Design the side wall of the welded column that carries an X-ray C-arm; each column has two, so 24 a year. About 145 kg hangs up to 850 mm ahead of the column's front face, shared by both walls.

Measure back from that front face and up from the floor. The wall stands on a base plate whose top is at 87 and which, along this wall, runs from 300 ahead to 362 behind. It closes the edge of a 15 mm front plate that ends at 1060. Two cross ties join its rear edge at 358 behind, centred at 230 and 720 up.

One wall holds five servo drives, each on two M4 screws 100 apart, centred 282 behind at 250 to 650 up, and a circuit board on M3 at 120 × 66, centred 112 behind and 600 up. The other takes a contactor on the M4 holes at 250 up, and a standby battery on those at 450 and 650. A 40 mm cable hole goes 312 behind, 175 up. Hands must reach motors that stand about 60 to 240 behind, between 160 and 490 up, and a slip ring at 915 up.

Flat plate does the whole job: 10 mm S235, laser-cut, welded into the column, then drilled, tapped and coated. All holes go right through, so the same piece serves left and right.

The foot is 506 mm long, from the ties to 148 ahead of the front face. Its front part is a low wedge, 20 mm high at the tip, which lengthens the weld ahead of the column where the load hangs.

Two windows give access. The lower, 130 × 260 mm, opens onto the motors; the upper, 170 × 200 mm, reaches the slip ring and lets its cables in. The lower one makes the weakest section, with 62 mm of plate in front and 166 behind. Half the load there gives about 750 N m, and under 6 MPa. Strength is no issue, so the windows can be generous; their corners are rounded to 30 mm.

Ten millimetres also gives the M4 screws two diameters of thread. The top rear corner is cut away.

The model, in CadQuery:

```python
"""Column side. x points forward, with the column's front face at -488; y is the height above the floor."""

import cadquery as cq


def grid(xs, ys):
    return [(x, y) for x in xs for y in ys]


def around(centres, pattern):
    return [(x + u, y + v) for x, y in centres for u, v in pattern]


CABLE_WAY = 40
FLANGE_Z = 52
MOUNT_T = 15
AMP_BOLTS = [(-50, 0), (50, 0)]
BOARD_BOLTS = grid((-60, 60), (-33, 33))
NECK_X = -436
FLOOR_T = 20
FRAME_T = 10
FRAME_TOP = 1060
FRAME_BACK = -846
COLUMN_AMPS = [(-770, 250 + 100 * k) for k in range(5)]
COLUMN_BOARD = (-600, 600)
COLUMN_WAY = (-800, 175)


def outline(*corners):
    """A plate through corners (x, y) or (x, y, radius)."""
    plate = cq.Workplane("XY").polyline([c[:2] for c in corners]).close().extrude(FRAME_T)
    for x, y, r in (c for c in corners if len(c) > 2):
        corner = cq.selectors.NearestToPointSelector((x, y, FRAME_T / 2))
        plate = plate.edges("|Z").edges(corner).fillet(r)
    return plate


FRONT_X = NECK_X - FLANGE_Z  # front face of the column's frame
COLUMN_Z = FLOOR_T + FLANGE_Z + MOUNT_T  # top of the base plate

side = outline(
    (-340, COLUMN_Z),
    (-340, COLUMN_Z + 20),
    (FRONT_X, 165, 20),
    (FRONT_X, FRAME_TOP),
    (-700, FRAME_TOP, 60),
    (FRAME_BACK, 860, 60),
    (FRAME_BACK, COLUMN_Z),
)

for x, z, width, height in ((-660, 850, 170, 200), (-615, 360, 130, 260)):
    window = cq.Workplane("XY").center(x, z).rect(width, height).extrude(FRAME_T).edges("|Z").fillet(30)
    side = side.cut(window)

side = (
    side.pushPoints(around(COLUMN_AMPS, AMP_BOLTS))
    .circle(4 / 2)
    .cutThruAll()
    .pushPoints(around([COLUMN_BOARD], BOARD_BOLTS))
    .circle(3 / 2)
    .cutThruAll()
    .pushPoints([COLUMN_WAY])
    .circle(CABLE_WAY / 2)
    .cutThruAll()
)

result = side
```
